At each end of a twelve-tooth motor core, 76 turns of 0.75 mm wire must cross every 10.5 mm wide tooth without touching steel, building up to 7.4 mm high at the outer end of the tooth. From the core's end face and axis: the bore is 83.2 mm, the slot floors lie 53.5 mm out along the tooth centre lines (15° and every 30°), holes 2.5 mm wide and 3.3 mm long radially sit 56.3 mm out on those lines, and the housing is bored 120 mm at one end and 118 mm at the other; at the wider end a circuit board lies 13.5 mm up, and 1.2 mm pins, 55.1 mm out and 6 mm to either side of each tooth line, reach down to 8 mm. A 0.25 mm film lines each slot, keeps the wire off the tooth flanks and stands 3 mm out of the core's end face; the part must leave it room. The rotor must pass through the bore, the winding carries 380 V at 110 °C, and 60,000 pieces are needed a year, alike for both ends.

Twelve loose caps would each need placing, so one ring covers all the teeth. It is moulded in glass-filled PBT, flame-rated, and parted on the face that lies on the core.

Over each tooth runs a bridge 4 mm high with 1 mm rounded edges for the wire. The coil then tops out at 11.4 mm, and the cheeks on both sides are 12 mm high to contain it. The inner cheek is 18 mm wide, and its wings follow the tooth tips so that nothing enters the bore.

Twelve tapered pegs, 2.58 mm at the root, are tight across the 2.5 mm holes and centre the ring. Radially they have 0.36 mm each way, so mould shrinkage does not matter.

Small stand-offs reach 13.5 mm and carry the board. Bosses of 3.6 mm hold the pins in holes 1.19 mm wide and 4 mm deep. The rim ends at 116 mm, which clears the narrower housing bore by 1 mm.

The part in CadQuery (millimetres):

```python
"""Tooth insulator. One ring caps all teeth at an end of the stack, and its pegs are tight across the stack's slots; origin on the motor's axis, on the stack's end face."""

from math import cos, radians, sin, tan
import cadquery as cq

SLOTS = 12
TOOTH_W = 10.5
TIP_AT = 43.2
TIP_SLOPE = 18
YOKE_AT = 53.5
PEG_AT = 56.3
PEG_SLOT_W = 2.5
BRIDGE_H, BRIDGE_R, CHEEK_T, CHEEK_H, STANDOFF_H, CHEEK_DRAFT = 4, 1, 1.3, 12, 13.5, 0.7
INNER_CHEEK_W, RIM_D, PEG_L, PEG_TIP, PEG_FIT = 18, 116, 3, 2.3, 0.08
PIN_AT = 55.1
PIN_SPAN = 12
PIN_D = 1.2
PIN_DEPTH = 4
PIN_FIT = 0.01
PIN_BOSS_AT = 55.3
PIN_BOSS_D = 3.6


def slope(angle):
    return tan(radians(angle))


def turned(x, y, angle):
    a = radians(angle)
    return x * cos(a) - y * sin(a), x * sin(a) + y * cos(a)


TOOTH_ANGLES = [360 / SLOTS * (k + 0.5) for k in range(SLOTS)]
PINS = [turned(PIN_AT, side * PIN_SPAN / 2, a) for a in TOOTH_ANGLES for side in (-1, 1)]


def floors(flat_at, z=0):
    """A polygon at height z, with the middle of a flat at each tooth."""
    corners = [turned(flat_at, flat_at * slope(180 / SLOTS), a) for a in TOOTH_ANGLES]
    return cq.Workplane("XY", origin=(0, 0, z)).polyline(corners).close()


def tooth_cap():
    """What the end ring has on one tooth, which lies along x: bridge, inner cheek, peg, the board's stand-off and two pin bosses."""
    inner, outer, w = TIP_AT - CHEEK_T / 2, YOKE_AT + CHEEK_T / 2, TOOTH_W
    bridge = (
        cq.Workplane("XY", origin=(inner, 0, 0))
        .box(outer - inner, w, BRIDGE_H, centered=(False, True, False))
        .edges("|X and >Z")
        .fillet(BRIDGE_R)
    )
    # the inner cheek's wings follow the tooth's tips
    wing = TIP_AT - (INNER_CHEEK_W - w) / 2 * slope(TIP_SLOPE)
    face = [(wing, -INNER_CHEEK_W / 2), (TIP_AT, -w / 2), (TIP_AT, w / 2), (wing, INNER_CHEEK_W / 2)]
    outline = face + [(u - CHEEK_T, v) for u, v in face[::-1]]
    upright = cq.Sketch().polygon(outline + outline[:1]).vertices().fillet(0.4)
    inner_cheek = cq.Workplane("XY").placeSketch(upright).extrude(CHEEK_H, taper=CHEEK_DRAFT)
    bosses = (
        cq.Workplane("XY")
        .pushPoints([(PIN_BOSS_AT, side * PIN_SPAN / 2) for side in (-1, 1)])
        .circle(PIN_BOSS_D / 2)
        .extrude(CHEEK_H, taper=CHEEK_DRAFT)
    )
    peg = cq.Workplane(
        obj=cq.Solid.makeCone(
            PEG_TIP / 2, (PEG_SLOT_W + PEG_FIT) / 2, PEG_L, pnt=cq.Vector(PEG_AT, 0, -PEG_L)
        )
    )
    standoff = cq.Workplane("XY", origin=(outer, 0, CHEEK_H)).box(
        0.9, 4, STANDOFF_H - CHEEK_H, centered=(True, True, False)
    )
    return bridge.union(inner_cheek).union(bosses).union(peg).union(standoff)


# rim and outer cheek follow the floors of the slots
rim = (
    cq.Workplane("XY")
    .circle(RIM_D / 2)
    .extrude(CHEEK_T)
    .cut(floors(YOKE_AT + CHEEK_T / 2).extrude(CHEEK_T))
)
# the cheek's walls lean in, so its opening is widest at the top
opening = floors(YOKE_AT + CHEEK_H * slope(CHEEK_DRAFT), CHEEK_H).extrude(-CHEEK_H, taper=CHEEK_DRAFT)
cheek = floors(YOKE_AT + CHEEK_T).extrude(CHEEK_H, taper=CHEEK_DRAFT).cut(opening)
insulator = rim.union(cheek)

cap = tooth_cap()
for angle in TOOTH_ANGLES:
    insulator = insulator.union(cap.rotate((0, 0, 0), (0, 0, 1), angle))

pin_holes = (
    cq.Workplane("XY", origin=(0, 0, CHEEK_H))
    .pushPoints(PINS)
    .circle((PIN_D - PIN_FIT) / 2)
    .extrude(-PIN_DEPTH)
)

result = insulator.cut(pin_holes)
```
